Base of a robot's lift column; everything in the column stands on it. Origin: centre of the round deck, x rearward, y right, in mm.

- Deck: M8 screws at (12, ±85), (12, ±178), (98, ±178), (170, ±88); 6 mm dowels at (55, ±182); 68 mm square opening round the motor.
- Motor below at (31.5, 0): 50 mm spigot, four M5 on a 70 mm circle.
- Bearing block above it: M6 on 28 x 74, dowels at y ±37.
- Spine: M8 at (74.5, ±25). Gussets: M6 at x 110, 150, 190, y ±55.
- Slot filler: M3 at (-8, ±7). Cover bars: M4 at (-10, ±40), (-10, ±130).
- Cable hole: 32 mm at (128, 0).
- Electronics: M4 at (155, 0), (211, 0), (55, 93), (55, 171), and y -93 and -171 at x 28 and 85, (132, -78), (132, -146).
- Covers outside, of 1.5 mm sheet: front at x -20, 400 wide, tapering behind x 110 to 143 at x 219; M3 into the rear edges, 5 mm above the deck: at y ±40 in the straight one, and 85 mm along each taper from its corner at x 110.
- Underside flat on the deck. 1,080 N along the screw if the lift jams. 100 yearly.

Nearly every hole is given, so the choices are thickness, material and how the plate is located. I take 10 mm 6061-T6 plate. It gives the motor's M5 screws 10 mm of thread, and buries the 5 mm deep heads of the M8 countersunk screws, which must not touch the deck.

If the lift jams, 1,080 N acts over the 68 mm opening: 1,080 x 0.068 / 4 = 18 N m. Counting only the metal beside the 50 mm spigot seat, 18 mm within the opening's width, the stress is about 61 MPa, a quarter of the 240 MPa at which 6061-T6 yields.

The outline is laser cut to follow the inside of the covers. The mill then cuts what must be true: the spigot seat, 4 mm deep, and the dowel holes. The right dowel gets an 8 mm long slot pointing to the other one, since a second round hole 364 mm away would have to match the deck exactly. The remaining holes are drilled in a jig. Dry inside the covers, the plate stays bare.

CAD program (CadQuery, mm):

```python
"""Foot plate."""

import math
import cadquery as cq

SKIN = 1.5
EAR = 6
FRONT_X = -20
BACK_X = 96
COLUMN_W = 140
REAR_X = 219
PLINTH_W = 400
PLINTH_X = 110
SEAM = 0.3
FOOT_T = 10
FOOT_BOLTS = [(x, s * y) for x, y in ((12, 85), (12, 178), (98, 178), (170, 88)) for s in (-1, 1)]
FOOT_DOWELS, DOWEL_SLOT = [(55, -182), (55, 182)], (8, 6.02)  # the first dowel has a round hole, the second a slot toward it
LOOM_HOLE, LOOM_D = (128, 0), 32
BAR, BAR_SCREWS = (14, 12), (40, 130)  # cover bar
SPINE = (40, 100)
PORT_Y = 25
SPINE_X = BACK_X - SKIN - SPINE[0]
PORT_X = SPINE_X + SPINE[0] / 2
GUSSET_T = 10
GUSSET_FOOT = (110, 150, 190)
SCREW_X = 31.5
MOTOR_PCD, MOTOR_SPIGOT = 70, 50  # 60 mm servo flange
BLOCK_HOLES = (28, 74)
# electronic units: place, case, and the angle of the two ears
ROUTER = ((183, 0), (44, 84), 0)
LIFT_DRIVE = ((55, 132), (100, 66), 90)
RELAY = ((28, -132), (45, 66), 90)
CONVERTER = ((85, -132), (50, 66), 90)
ARM_RELAY = ((132, -112), (30, 56), 90)
METRIC = {3: (0.5, 3.4), 6: (1, 6.6), 8: (1.25, 9)}  # pitch, clearance hole

TOP = cq.Workplane("XY", origin=(0, 0, FOOT_T))
BOTTOM = cq.Workplane(cq.Plane(origin=(0, 0, 0), xDir=(1, 0, 0), normal=(0, 0, -1)))


def drill(body, points, d):
    return body.copyWorkplane(TOP).pushPoints(points).hole(d)


def tap(body, plane, m, depth):
    """A blind thread, with its tap drill two pitches deeper."""
    pitch = METRIC[m][0]
    for d, deep in ((m, depth), (m - pitch, depth + 2 * pitch)):
        body = body.cut(cq.Workplane(plane).circle(d / 2).extrude(-deep))
    return body


def sink(body, points, m):
    """Holes from below for ISO 10642 heads that lie flush."""
    return body.copyWorkplane(BOTTOM).pushPoints(points).cskHole(METRIC[m][1], 2.24 * m, 90)


def ear_holes(place, size, ears):
    (x, y), reach = place, size[ears // 90] / 2 + EAR
    return [(x, y + s * reach) if ears else (x + s * reach, y) for s in (-1, 1)]


FOOT_EARS = [p for unit in (ROUTER, LIFT_DRIVE, RELAY, CONVERTER, ARM_RELAY) for p in ear_holes(*unit)]
PLINTH_CORNER = cq.Vector(PLINTH_X, PLINTH_W / 2)
PLINTH_END = cq.Vector(REAR_X, COLUMN_W / 2 + SEAM + 1)
PLINTH_WAY = (PLINTH_END - PLINTH_CORNER).normalized()
INWARD = cq.Vector(PLINTH_WAY.y, -PLINTH_WAY.x)
BAR_X = FRONT_X + SKIN + BAR[0] / 2 + 1.5
FILLER_FEET = [(FRONT_X + 12, s * 7) for s in (-1, 1)]
PORTS = [(PORT_X, s * PORT_Y) for s in (-1, 1)]
GUSSET_FEET = [(x, s * (SPINE[1] + GUSSET_T) / 2) for s in (-1, 1) for x in GUSSET_FOOT]
BLOCK_SCREWS = [(SCREW_X + i * BLOCK_HOLES[0] / 2, j * BLOCK_HOLES[1] / 2) for i in (-1, 1) for j in (-1, 1)]
BLOCK_DOWELS = [(SCREW_X, s * BLOCK_HOLES[1] / 2) for s in (-1, 1)]

# outline, inside the plinth's skin
inside = PLINTH_CORNER + (INWARD + cq.Vector(0, -1)) * (SKIN / (1 - INWARD.y))
side = inside + PLINTH_WAY * 6
rear = inside + PLINTH_WAY * ((REAR_X - SKIN - inside.x) / PLINTH_WAY.x)
half = [(FRONT_X + 6, side.y), (side.x, side.y), (rear.x, rear.y)]
plate = (
    cq.Workplane("XY")
    .polyline(half + [(x, -y) for x, y in half[::-1]])
    .close()
    .extrude(FOOT_T)
    .edges("|Z and (not <X)")
    .fillet(5)
    .edges("|Z and <X")
    .fillet(3)
)

# motor
plate = plate.copyWorkplane(BOTTOM).pushPoints([(SCREW_X, 0)]).cboreHole(34, MOTOR_SPIGOT, 4)
plate = (
    plate.copyWorkplane(cq.Workplane("XY", origin=(SCREW_X, 0, FOOT_T)))
    .polarArray(MOTOR_PCD / 2, 45, 360, 4)
    .hole(5)
)

plate = drill(plate, [LOOM_HOLE], LOOM_D)
plate = drill(plate, FOOT_BOLTS, METRIC[8][1])
plate = drill(plate, FOOT_DOWELS[:1] + BLOCK_DOWELS, DOWEL_SLOT[1])
plate = plate.copyWorkplane(TOP).pushPoints(FOOT_DOWELS[1:]).slot2D(*DOWEL_SLOT, 90).cutThruAll()
plate = sink(plate, PORTS, 8)
plate = sink(plate, GUSSET_FEET + BLOCK_SCREWS, 6)
plate = drill(plate, FOOT_EARS, 4)
plate = sink(plate, FILLER_FEET, 3)
plate = drill(plate, [(BAR_X, s * y) for s in (-1, 1) for y in BAR_SCREWS], 4)

# threads in the rear edges, for the plinth and the door
p = PLINTH_CORNER + PLINTH_WAY * 85 + INWARD * SKIN
for s in (-1, 1):
    plinth_rear = cq.Plane(
        origin=(p.x, s * p.y, FOOT_T / 2), xDir=(0, 0, 1), normal=(-INWARD.x, -s * INWARD.y, 0)
    )
    door_foot = cq.Plane(origin=(REAR_X - SKIN, s * 40, FOOT_T / 2), xDir=(0, 0, 1), normal=(1, 0, 0))
    plate = tap(plate, plinth_rear, 3, 8)
    plate = tap(plate, door_foot, 3, 8)

result = plate
```
